- Job: end the swing of a robot arm, both ways, if its control fails.
- Datum: the shoulder axis on the base's flat top; angles from straight behind.
- The arm carries a 20 mm steel pin at radius 89 mm, reaching down to 5 mm above the base. It must pass freely to 140° of swing from straight ahead and meet the block before 141°. A runaway brings 148 J; the pin then bends, at 34 kN, and the arm must stand before 144°, where it would touch a hose.
- The base offers two M8 threads at radius 82 mm, ±22°, and two hardened 10 mm dowels at radius 82 mm, ±8°, standing 14 mm proud.
- Room: outside radius 71 mm, where a bearing ring turns, and under 32 mm high.
- Load: 34 kN from the pin, once; the block may then be replaced.
- Dry hall. 150 a year.

The pin has to meet the same stop from either side, so the block is an arc about the shoulder axis, 20 mm wide on radius 82 mm. Its round ends are centred at ±27°, which puts contact with the pin at 140.4°. The line of the blow passes 79.5 mm from the shoulder axis, so 34 kN brakes the arm with 2.7 kN m. That takes up the 148 J in another 3.1°, and the arm stands by 143.6°, only 0.4° short of the hose. The inner face, at radius 72 mm, clears the bearing ring by 1 mm.

It is milled from 6061 plate, 25 mm high, so the pin bears over 20 mm of height. The line of the blow passes within 0.5 mm of the midpoint between the dowels, so each takes about 17 kN. On 10 × 14 mm of aluminium that is 121 MPa, well below yield. The dowel holes are 10.05 mm wide and 15 mm deep, so the block slips on and seats on its face. The two M8 screws, with sunk heads, only hold it down. The ends have no padding: a hard blow dents them and bends the pin, and both block and pin are renewed.

The model, in FreeCAD:

```python
"""Shoulder stop block."""

import math
import FreeCAD as App
import Part
from FreeCAD import Vector


def circle_of(d, count, start=0.0):
    """Places on a bolt circle."""
    turns = [math.radians(start + 360 * k / count) for k in range(count)]
    return [(d / 2 * math.cos(t), d / 2 * math.sin(t)) for t in turns]


def pairs(xs, y):
    """Places on both sides of the middle plane."""
    return [(x, side * y) for x in xs for side in (-1, 1)]


CLEAR = {3: 3.4, 4: 4.5, 5: 5.5, 6: 6.6, 8: 9.0}
COUNTERBORE = {4: (7.5, 4.5), 5: (9.5, 5.5), 6: (11, 7), 8: (14, 9)}
STOP_D, STOP_H = 20, 25
STOP_1 = dict(block_r=82, half_angle=27, screw_angle=22, dowel_angles=(-8, 8))
STOP_DOWEL_D = 10
STOP_DOWEL_DEPTH = 15
STOP_DOWEL_PLAY = 0.05  # in the blocks


def holes(d, z0, z1, at):
    return [Part.makeCylinder(d / 2, abs(z1 - z0), Vector(x, y, min(z0, z1))) for x, y in at]


def counterbored(m, head_face, far_face, at):
    d, depth = COUNTERBORE[m]
    head_end = head_face + math.copysign(depth, far_face - head_face)
    return holes(CLEAR[m], head_face, far_face, at) + holes(d, head_face, head_end, at)


def stop_holes(stop):
    turn = math.radians(stop["screw_angle"])
    return pairs((stop["block_r"] * math.cos(turn),), stop["block_r"] * math.sin(turn))


def stop_dowels(stop):
    return [place for angle in stop["dowel_angles"] for place in circle_of(2 * stop["block_r"], 1, angle)]


def stop_outline(stop):
    r = STOP_D / 2
    outer, inner = stop["block_r"] + r, stop["block_r"] - r
    turn = math.radians(stop["half_angle"])
    c, s = math.cos(turn), math.sin(turn)

    # the middle of the round end on the +y side
    tip_x = stop["block_r"] * c - r * s
    tip_y = stop["block_r"] * s + r * c

    arcs = [
        Part.Arc(Vector(outer * c, -outer * s, 0), Vector(outer, 0, 0), Vector(outer * c, outer * s, 0)),
        Part.Arc(Vector(outer * c, outer * s, 0), Vector(tip_x, tip_y, 0), Vector(inner * c, inner * s, 0)),
        Part.Arc(Vector(inner * c, inner * s, 0), Vector(inner, 0, 0), Vector(inner * c, -inner * s, 0)),
        Part.Arc(Vector(inner * c, -inner * s, 0), Vector(tip_x, -tip_y, 0), Vector(outer * c, -outer * s, 0)),
    ]
    return Part.Face(Part.Wire([arc.toShape() for arc in arcs]))


stop = STOP_1

block = stop_outline(stop).extrude(Vector(0, 0, STOP_H))
for tool in counterbored(8, STOP_H, 0, stop_holes(stop)):
    block = block.cut(tool)
for tool in holes(STOP_DOWEL_D + STOP_DOWEL_PLAY, 0, STOP_DOWEL_DEPTH, stop_dowels(stop)):
    block = block.cut(tool)

result = block
Part.show(result)
```
